- Spreads the pull of a control horn over the far skin of a foam control surface, on both ailerons and the rudder of a drone.
- Datum: the surface's hinge line, with the horn's side down.
- Seat: a shallow recess, 38.4 x 17.4 mm, centred 14 mm behind and 4.2 mm above the hinge line, sloping 9° down toward the trailing edge.
- The horn's foot, 44 x 16 mm, lies opposite, 4 mm below the hinge line and 2.2 mm thick at its middle. It has two open slots, 2.9 mm wide at their mouths, that can be reached 16 mm to each side of the middle. There its draft leaves the slots 2.7 mm wide and the foot 1.9 mm thick. Holes of 2.8 mm lead there through the foam.
- The pushrod pulls on the horn with up to 22 N, 14 mm below the foot's glued face.
- Strong sun; exposed to the airflow.
- 3,000 a year.

The horn needs a partner on the far side of the foam, so plate and ties are moulded as one piece in ASA. That saves screws and nuts at three places on every aircraft.

The plate is 38 x 17 x 2 mm and lies on the 9° slope. The horn's pull of 22 N x 14 mm is 308 N mm, which would otherwise peel the lower skin alone. It tips the foot about its edge, 8 mm from the row of pegs, so these pull with about 39 N together. The plate spreads that over 38 x 17 mm of the far skin, at 0.06 N/mm².

Two pegs, 32 mm apart, start at 2.7 mm and taper slightly. They stand square to the horn's foot, not to the sloping plate, so they go straight through the foam. They end 0.2 mm beyond the foot's outer face and are glued in its slots.

Because plate and pegs are not square to each other, the mould's parting line crosses the plate's tilted edges.

CAD program (OpenSCAD, mm):

```openscad
// Back plate.

$fn = 96;

SIDES = [1, -1];  // right, left
HORN_BASE = [44, -6, -22];
HORN_SEAT = -4;
HORN_PEG_X = 16;
BACK_PLATE = [38, 17, 2];
BACK_PLATE_SEAT = [0, -14, 4.2];
BACK_PLATE_TILT = 9;


module centred(width, length, radius) {
    offset(r = radius)
        square([width - 2 * radius, length - 2 * radius], center = true);
}

// A round boss down from start; with draft it narrows on the way.
module peg(start, d, length, draft = 0) {
    translate(start - [0, 0, length])
        cylinder(h = length, r1 = d / 2 - length * tan(draft), r2 = d / 2);
}


union() {
    translate(BACK_PLATE_SEAT)
        rotate([BACK_PLATE_TILT, 0, 0])
            linear_extrude(BACK_PLATE[2])
                centred(BACK_PLATE[0], BACK_PLATE[1], 2);

    top = BACK_PLATE_SEAT[2] + 1;
    for (s = SIDES)
        peg([s * HORN_PEG_X, (HORN_BASE[1] + HORN_BASE[2]) / 2, top],
            2.7, top - HORN_SEAT + 2.2, draft = 0.6);
}
```
